- Stiffening plate under the thin cast floor of a drone's motor pod, between that floor and the screw heads.
- Six M4 screws pass through plate and floor into a speed controller. From the controller's middle pair, the others stand 44 mm to each side along the arm; the two rows are 60 mm apart.
- The controller's base covers 101 × 72 mm, from 49 mm inboard to 52 mm outboard of the middle pair.
- On two of the four pods an atomiser bracket with a 72 × 72 mm foot hangs under the plate on the middle and outboard pairs. Its centre is 14 mm outboard of the middle pair.
- The atomiser weighs about 0.6 kg, 150 mm below, and sees three times gravity in a hard landing.
- Wet with crop chemicals.
- 4,000 a year.

A swinging atomiser gives 0.6 kg × 30 m/s² × 0.15 m = 2.7 N m. Along the arm the bracket's two pairs of screws are only 44 mm apart, so that is 61 N on a pair: little force, but it would work on a thin casting round each head. A flat plate spreads it, and nothing about the job asks for a bend or a rib.

So it is laser-cut from 1.5 mm 6061-T6, then tumbled and anodised against the chemicals. No tool is needed.

At 106 × 78 mm it reaches 3 mm past the controller's base at both sides and covers the whole of the bracket's foot, which therefore never bears on an edge. The corners have an 8 mm radius. Six 4.5 mm holes give the M4 screws 0.25 mm all round, enough for the cast floor's tolerance. There are no other holes: the floor above the plate is closed, so they would drain nothing and only hold chemical against the casting.

CAD program (FreeCAD, mm):

```python
"""Pod plate. x runs outboard along the arm, with the middle pair of screws at x = -6; z is up, and the top lies against the floor."""

import FreeCAD as App
import Part
from FreeCAD import Vector

SIDES = (1, -1)
mount_screws = [(x, side * 30) for x in (38, -6, -50) for side in SIDES]  # the first four also hold the atomiser's bracket, where there is one
mount_t = 1.5


def oblong(x0, x1, y0, y1, r, height):
    """A plate standing on z = 0, with its upright edges rounded to r."""
    box = Part.makeBox(x1 - x0, y1 - y0, height, Vector(x0, y0, 0))
    upright = [e for e in box.Edges if abs(e.CenterOfMass.z - height / 2) < 1e-6]
    return box.makeFillet(r, upright)


plate = oblong(-58, 48, -39, 39, 8, mount_t)
holes = [Part.makeCylinder(2.25, mount_t + 2, Vector(x, y, -1)) for x, y in mount_screws]
plate = plate.cut(Part.makeCompound(holes))

result = plate
Part.show(result)
```
